This lid, 100,000 a year, closes a toy's greased leg gearbox; positions are mm back and up from the crank's axis, and depths run inward from the box's rim, 66 by 36 mm. It holds three gear pins: 1.5 mm at (11.7, −7.5) and (4.3, −13.5), ending 3.5 deep under gears 9.1 and 6.8 deep, and 2 mm at (−6.5, −12.8), ending 0.5 outside under a gear 1.7 deep that has a gate scar round its bore and 26 N on its teeth. It bears a 7.5 mm crank journal, presses a motor's flat 5.9 deep, 19 to 44 back and 1 up, and meets 1.6 mm screw holes at (−17.4, −8), (13.5, 8.9), (20.2, −18.5) and (37, −11.2), 2.55 mm locating holes at (−17.4, −15.5) and (43, −11.5), and two posts at (−10.5, −22.4) and (13.5, −22.4), 10.6 outside; a circuit board lies outside under the first two screws.

Three loose pins have to find their seats at once when this lid goes on. So it has two 2.5 mm dowels, 6 mm long, which enter the box just before the longest engagement, 5.45 mm on the first pin, begins.

It is moulded in ABS as a 1.5 mm plate that follows the box's rim. Bosses rise from it to 0.15 mm from each gear, so they both hold the pins and take the thrust. The last gear runs on a ring of 4.6 to 6.4 mm, recessed 0.4 mm inside, which clears its gate scar.

Two ribs press the motor into the box, so it needs no screws of its own. The crank's journal turns in a 7.75 mm hole.

Outside stand two feet for the posts, each a channel with a 2 mm floor between 1.2 mm gussets. An open slot in each floor lets the screw in from above.

CAD program (FreeCAD, mm):

```python
"""Posture gearbox lid. Its two dowels enter the box before the gears' pins reach their seats.

X runs into the box, whose rim lies at x = -7.6; Y runs back and Z up, with the crank's axis at y = -8, z = 80.
"""

import math
import FreeCAD as App
import Part
from FreeCAD import Vector

WALL = 2
DRAFT, CORE_DRAFT = 0.7, 0.6  # degrees, on bosses and ribs, and in holes
CORNER = 0.5  # radius of an inside corner of the box, as a share of its wall
LEAD_IN = 0.4  # chamfer of seats and dowels
CLEAR_D = 2.3
PILLAR_D = 4.1
BAY_TOP = 57
MODULE = 0.5
MESH_PLAY = 0.02
PIN, LAST_PIN = (1.5, 13.8), (2, 17.8)  # needle rollers to DIN 5402, which are never longer than their size
PIN_FIT = 0.03
PIN_END_PLAY = 0.1
WHEEL_Z, PINION_Z, WHEEL_W, PINION_W = 22, 10, 2.2, 3.2
GATE_ROOM = 0.4  # a face that carries a gate's vestige runs so much further from the wall than its thrust face
LAST_THRUST = (4.6, 6.4)
CRANK_AT = (-8, 80)
WORM_D = 6
MOTOR_AT = (5.8, 11.4, 81)
BIG_MOTOR = (20, 15, 25)
WORM_WHEEL_Y = 3.7
LAST_BEARING = 243
MIDDLE_WHEEL, LAST_WHEEL, OUTPUT_WHEEL = (28, MODULE, 0, WHEEL_W), (26, 0.6, -0.3, 2.9), (26, 0.8, -0.3, 4)
MIDDLE_PINION_W, LAST_PINION_W, GEAR_GAP = 3.1, 5.1, 0.2
BOX_X, BOX_Y, BOX_Z, BOX_WALL, BOX_LID_T, BOX_CORNERS = (-7.6, 9.6), (-23.1, 10), (58.65, 86), 1.3, 1.5, (8, 1.5)
BOX_SCREWS, BOX_DOWELS, BOX_DOWEL = [(-25.4, 72), (5.5, 88.9), (12.2, 61.5), (29, 68.8)], [(-25.4, 64.5), (35, 68.5)], (2.5, 6)
BOX_FOOT_X, BOX_FEET_Y, BOX_FOOT_Z, BOX_FOOT_T, BOX_FOOT_W, GUSSET_T, GUSSET_Z = 18.2, (-18.5, 5.5), 57.6, 2, 7, 1.2, 66.5
CRANK_NECK_D = 7.5
TAIL_AT = (0, 48.6, 80.3)
TAIL_RISE = 33


def sin(degrees):
    return math.sin(math.radians(degrees))


def cos(degrees):
    return math.cos(math.radians(degrees))


def tan(degrees):
    return math.tan(math.radians(degrees))


X = Vector(1, 0, 0)
Z = Vector(0, 0, 1)


def block(xs, ys, zs):
    (x0, x1), (y0, y1), (z0, z1) = sorted(xs), sorted(ys), sorted(zs)
    return Part.makeBox(x1 - x0, y1 - y0, z1 - z0, Vector(x0, y0, z0))


def beyond(at, way, size=300):
    """What lies past the plane through that point."""
    body = block((-size / 2, size / 2), (-size / 2, size / 2), (0, size))
    body.Placement = App.Placement(at, App.Rotation(Z, way))
    return body


def post(at, way, d, length, draft=0):
    """A round post, d across where it starts; a positive draft widens it along its way."""
    if draft:
        return Part.makeCone(d / 2, d / 2 + length * tan(draft), length, at, way)
    return Part.makeCylinder(d / 2, length, at, way)


def bore(at, way, d, depth):
    """A hole with a lead-in at its mouth."""
    mouth = Part.makeCone(d / 2 + LEAD_IN, d / 2, LEAD_IN, at, way)
    return mouth.fuse(post(at + way * LEAD_IN, way, d, depth - LEAD_IN))


def dowel(at, way, d, length, draft):
    """A peg with a lead-in at its tip; a draft narrows it toward there."""
    straight = length - LEAD_IN
    tip = d / 2 - straight * tan(draft)
    peg = Part.makeCone(d / 2, tip, straight, at, way)
    return peg.fuse(Part.makeCone(tip, tip - LEAD_IN, LEAD_IN, at + way * straight, way))


def tapered(ys, zs, x0, x1, draft=DRAFT):
    """A block that has the given size at x0, and widens by its draft toward x1."""
    (y0, y1), (z0, z1), more = sorted(ys), sorted(zs), abs(x1 - x0) * tan(draft)
    wires = []
    for x, g in ((x0, 0), (x1, more)):
        corners = [Vector(x, y0 - g, z0 - g), Vector(x, y1 + g, z0 - g), Vector(x, y1 + g, z1 + g), Vector(x, y0 - g, z1 + g)]
        wires.append(Part.makePolygon(corners + corners[:1]))
    return Part.makeLoft(wires, True, True)


def toward(start, length, angle):
    return start[0] + length * cos(angle), start[1] + length * sin(angle)


def bearing(a, b):
    return math.degrees(math.atan2(b[1] - a[1], b[0] - a[0]))


def elbow(a, from_a, b, from_b, hand):
    """The point at those distances from a and b, on the left (1) or right (-1) of the way from a to b."""
    apart = math.dist(a, b)
    return toward(a, from_a, bearing(a, b) + hand * math.degrees(math.acos((from_a ** 2 + apart ** 2 - from_b ** 2) / (2 * from_a * apart))))


def tip_r(teeth, module=MODULE, shift=0):
    return module * (teeth / 2 + 0.95 + shift)


def apart(teeth, other, module=MODULE):
    return module * (teeth + other) / 2 + MESH_PLAY


def pin_seat(at, mouth, end, pin=PIN):
    """The blind hole, open at x = mouth, for a pin that stops at x = end."""
    return bore(Vector(mouth, *at), X * math.copysign(1, end - mouth), pin[0] + PIN_FIT, abs(end - mouth) + PIN_END_PLAY)


WORM_WHEEL_AT = (WORM_WHEEL_Y, MOTOR_AT[2] - WORM_D / 2 - MODULE * WHEEL_Z / 2 - MESH_PLAY)
LAST_AT = toward(CRANK_AT, apart(PINION_Z, *OUTPUT_WHEEL[:2]), LAST_BEARING)
MIDDLE_AT = elbow(LAST_AT, apart(PINION_Z, *LAST_WHEEL[:2]), WORM_WHEEL_AT, apart(PINION_Z, *MIDDLE_WHEEL[:2]), -1)
POSTURE_AT, POSTURE_PINS = [WORM_WHEEL_AT, MIDDLE_AT, LAST_AT], [PIN, PIN, LAST_PIN]
WORM_WHEEL_X = MOTOR_AT[0] - WHEEL_W / 2
MIDDLE_X = WORM_WHEEL_X - GEAR_GAP - WHEEL_W - MIDDLE_PINION_W
POSTURE_X = [(WORM_WHEEL_X - PINION_W, WORM_WHEEL_X + WHEEL_W), (MIDDLE_X, WORM_WHEEL_X - GEAR_GAP), (MIDDLE_X - LAST_PINION_W, MIDDLE_X + LAST_WHEEL[3])]  # both faces of each gear
BOX_PIN_X = BOX_X[1] + 0.1
BOX_LID_X = BOX_X[0] - BOX_LID_T
END_PLAY = 0.15


def near_rump(gap):
    """What the rump takes from the lid; its face leans by 1 degree along the box, and is met at the rim."""
    way = Vector(0, cos(TAIL_RISE), sin(TAIL_RISE))
    return beyond(Vector(*TAIL_AT) - way * (WALL + gap + BOX_X[0] * tan(1)), way)


def upright(body, y, z):
    """The corner between two walls of the plate that lies nearest there."""
    corners = [edge for edge in body.Edges if edge.BoundBox.XLength > BOX_LID_T / 2]
    return min(corners, key=lambda edge: math.hypot(edge.CenterOfMass.y - y, edge.CenterOfMass.z - z))


def lid_plate():
    """A plate with the outline of the box at its rim, where the draft has widened the walls."""
    (wide, thick, length), (x, y, z), xs = BIG_MOTOR, MOTOR_AT, (BOX_LID_X, BOX_X[0])

    # the chambers of the gears and of the output gear
    more = BOX_WALL + (BOX_X[1] + BOX_WALL - BOX_X[0]) * tan(DRAFT)
    gears = block(xs, (BOX_Y[0] - more, BOX_Y[1] + more), (BOX_Z[0] - more, BOX_Z[1] + more))
    gears = gears.makeFillet(BOX_CORNERS[0] + BOX_WALL, [upright(gears, BOX_Y[0], BOX_Z[1])])
    gears = gears.makeFillet(BOX_CORNERS[1] + BOX_WALL, [upright(gears, side, BOX_Z[0]) for side in BOX_Y])
    dome = post(Vector(BOX_LID_X, *CRANK_AT), X, 2 * (tip_r(*OUTPUT_WHEEL[:3]) + 0.3 + more), BOX_LID_T)

    # the chamber of the motor
    more = BOX_WALL + (x + thick / 2 + BOX_WALL - BOX_X[0]) * tan(DRAFT)
    motor = block(xs, (y - 0.05 - more, y + length + 0.05 + more), (z - wide / 2 - 0.03 - more, z + wide / 2 + 0.03 + more))

    plate, reach = gears.fuse([dome, motor]).removeSplitter(), wide / 2 + BOX_WALL
    plate = plate.makeFillet(BOX_WALL, [upright(plate, BOX_Y[1] + BOX_WALL, z - reach)])
    plate = plate.makeFillet(CORNER * BOX_WALL, [upright(plate, BOX_Y[1], BOX_Z[1] + BOX_WALL)])
    lugs = [post(Vector(BOX_LID_X, *at), X, d + 2 * 8.7 * tan(DRAFT), BOX_LID_T) for d, places in ((PILLAR_D + 0.3, BOX_SCREWS), (BOX_DOWEL[0] + 2.2, BOX_DOWELS)) for at in places]
    return plate.fuse(lugs).cut(near_rump(1.3)).removeSplitter()


def box_foot(x0, y):
    """A channel that stands out of the wall at x0, with an open slot for its screw."""
    way, half = math.copysign(1, x0), BOX_FOOT_W / 2
    x, tip, floor = way * BOX_FOOT_X, way * (BOX_FOOT_X + 2.2), BOX_FOOT_Z + BOX_FOOT_T
    foot = tapered((y - half, y + half), (BOX_FOOT_Z + 0.03, GUSSET_Z + 1), tip, x0 - way * 0.3)
    channel = tapered((y - half + GUSSET_T, y + half - GUSSET_T), (floor + abs(x - x0) * tan(DRAFT), GUSSET_Z + 2), x0, tip + way)
    slope = beyond(Vector(x0, y, GUSSET_Z), Vector(way * (GUSSET_Z - floor - 0.6), 0, abs(tip - x0)))
    hole = post(Vector(x, y, BAY_TOP), Z, CLEAR_D, 4)
    slot = block((x, tip + way), (y - CLEAR_D / 2, y + CLEAR_D / 2), (BAY_TOP, BAY_TOP + 4))
    return foot.cut(channel).cut(slope).cut(hole).cut(slot).removeSplitter()


def box_lid_seats():
    return [pin_seat(at, faces[0] - END_PLAY - GATE_ROOM * (at == LAST_AT), BOX_PIN_X - pin[1], pin) for at, faces, pin in zip(POSTURE_AT, POSTURE_X, POSTURE_PINS)]


(wide, thick, length), (x, y, z) = BIG_MOTOR, MOTOR_AT
ribs = [tapered((y + along - 0.6, y + along + 0.6), (z - 6, z + 6), x - thick / 2, BOX_X[0]) for along in (4, length - 4)]  # ribs that press the motor into the box
bosses = [post(Vector(faces[0] - END_PLAY, *at), -X, pin[0] + 2, faces[0] - BOX_X[0], DRAFT) for at, faces, pin in zip(POSTURE_AT, POSTURE_X, POSTURE_PINS)]
thrust = Vector(POSTURE_X[-1][0] - END_PLAY, *LAST_AT)  # the last gear runs on a ring, clear of the gate round its bore
ring = post(thrust, -X, LAST_THRUST[1], thrust.x - BOX_X[0], DRAFT)
lid = lid_plate().fuse(ribs + bosses + [ring]).removeSplitter()
lid = lid.cut(post(thrust, -X, LAST_THRUST[0], GATE_ROOM))

feet = [box_foot(BOX_LID_X, at) for at in BOX_FEET_Y]
dowels = [dowel(Vector(BOX_X[0], *at), X, *BOX_DOWEL, CORE_DRAFT) for at in BOX_DOWELS]
lid = lid.fuse(feet + dowels).removeSplitter()

lid = lid.cut(box_lid_seats())
crank_hole = bore(Vector(BOX_LID_X, *CRANK_AT), X, CRANK_NECK_D + 0.25, BOX_LID_T)
screw_holes = [post(Vector(BOX_LID_X, *at), X, CLEAR_D, BOX_LID_T) for at in BOX_SCREWS]
lid = lid.cut([crank_hole] + screw_holes)

result = lid.removeSplitter()
Part.show(result)
```
